Three motor leads leave a controller's duct and enter a drone motor's base close by. Water must not get into the duct, and the leads must not chafe. Measure from the duct's end face, toward the motor, at the height of the leads.

- Duct: opening 19 x 12 mm with 2 mm corners, its centre 1.2 mm above the leads.
- Motor base: an upright aluminium cylinder, 94 mm across, with its axis 49 mm from the duct's end. Its wall is about 2 mm thick and has three 5.5 mm holes, side by side at 7 mm pitch. It ends 6 mm above the leads. From 6.8 mm above them the motor's rotor turns, also 94 mm across and on the same axis.
- Leads: 3.66 mm across, silicone covered.
- Assembly: the part goes onto the motor with the leads drawn through. Then the motor slides straight toward the duct.
- Vibration, rain, warmth from the motor.
- 8,000 pieces a year.

One piece of rubber can do all three jobs: seal the duct, seal the leads and line the holes. I use pressed EPDM, which stands weather and warmth.

Toward the duct it has a bung 4 mm long and 0.4 mm oversize on every side. Its last 1.5 mm tapers to 18.4 x 11.4 mm, so it finds the 19 x 12 mm opening by itself as the motor slides in. A flange stops it at the duct's face.

Toward the motor, three 5.7 mm sleeves fill the 5.5 mm holes. Small barbs snap in behind the wall and keep the part on the motor during assembly. The body between is hollowed to the base's 94 mm curve. It lies there like a saddle, so the motor itself holds the bung in once it is screwed down. The saddle's top stays 1.2 mm below the turning rotor, and the 0.8 mm flange stands 1.2 mm clear beside it.

The lead bores are 3.2 mm and grip the 3.66 mm leads along the whole length. The barbs need no slides, as rubber springs out of the mould.

The part in FreeCAD (millimetres):

```python
"""Lead grommet. Its bung seals the duct round the leads, and its barbed sleeves line the three holes in the motor base.
z runs from the duct's end face toward the motor, y points up, and the middle lead lies on the z axis."""

import math

import FreeCAD as App
import Part
from FreeCAD import Vector

ROTOR_AT = 700
ESC_AT = 582
DUCT = (19, 12)
DUCT_RISE = 1.2
DUCT_END = 69
MOTOR_D = 94
LEAD_HOLES, LEAD_HOLE, LEAD_GROMMET_L = (-7, 0, 7), 5.5, 7  # ways for the motor's three leads
LEAD_BORE, BUNG_L, BUNG_LEAD_IN, BUNG_SQUEEZE = 3.2, 4, 1.5, 0.4  # the grommet is tight on the AWG14 leads, 3.66 across, and its bung on each side of the duct
Z = Vector(0, 0, 1)


def lean(length, angle):
    return length * math.tan(math.radians(angle))


def oblong(w, h, r, y, z):
    """A wire round a rectangle with rounded corners, centred on (0, y) at level z."""
    a, b = w / 2 - r, h / 2 - r
    corners = [(a, b), (-a, b), (-a, -b), (a, -b)]
    arcs = [Part.makeCircle(r, Vector(cx, y + cy, z), Z, 90 * i, 90 * i + 90) for i, (cx, cy) in enumerate(corners)]
    edges = []
    for arc, following in zip(arcs, arcs[1:] + arcs[:1]):
        edges += [arc, Part.makeLine(arc.Vertexes[-1].Point, following.Vertexes[0].Point)]
    return Part.Wire(edges)


def pad(w, h, r, y, start, end, draft=0):
    """Extrudes an oblong from one level to another; it narrows by the draft on its way."""
    base = oblong(w, h, r, y, start)
    if not draft:
        return Part.Face(base).extrude(Vector(0, 0, end - start))
    inset = lean(abs(end - start), draft)
    tip = oblong(w - 2 * inset, h - 2 * inset, r - inset, y, end)
    return Part.makeLoft([base, tip], True, True)


r = LEAD_HOLE / 2 + 0.1
bung = (DUCT[0] + 2 * BUNG_SQUEEZE, DUCT[1] + 2 * BUNG_SQUEEZE, 2 + BUNG_SQUEEZE, DUCT_RISE)

grommet = pad(DUCT[0] + 4, DUCT[1] + 2, 2.5, DUCT_RISE, 0, 0.8, 2)
grommet = grommet.fuse(pad(DUCT[0] + 3, 10.4, 2.5, 0.4, 0.8, 3.5, 2))
# the motor base lies in this saddle, and holds the bung in
saddle = Part.makeCylinder(MOTOR_D / 2, 2 * DUCT[1], Vector(0, -DUCT[1], ROTOR_AT - ESC_AT - DUCT_END), Vector(0, 1, 0))
grommet = grommet.cut(saddle)
grommet = grommet.fuse(pad(*bung, 0, BUNG_LEAD_IN - BUNG_L))
grommet = grommet.fuse(pad(*bung, BUNG_LEAD_IN - BUNG_L, -BUNG_L, 25))

# the sleeves are rooted below the saddle
profile = [(0, 1), (r, 1), (r, LEAD_GROMMET_L - 1.5), (r + 0.25, LEAD_GROMMET_L - 1.1), (r, LEAD_GROMMET_L), (0, LEAD_GROMMET_L)]
section = Part.Face(Part.makePolygon([Vector(x, 0, z) for x, z in profile + profile[:1]]))
sleeve = section.revolve(Vector(0, 0, 0), Z, 360)
for x in LEAD_HOLES:
    grommet = grommet.fuse(sleeve.translated(Vector(x, 0, 0)))
for x in LEAD_HOLES:
    grommet = grommet.cut(Part.makeCylinder(LEAD_BORE / 2, BUNG_L + LEAD_GROMMET_L + 2, Vector(x, 0, -BUNG_L - 1)))

result = grommet.removeSplitter()
Part.show(result)
```
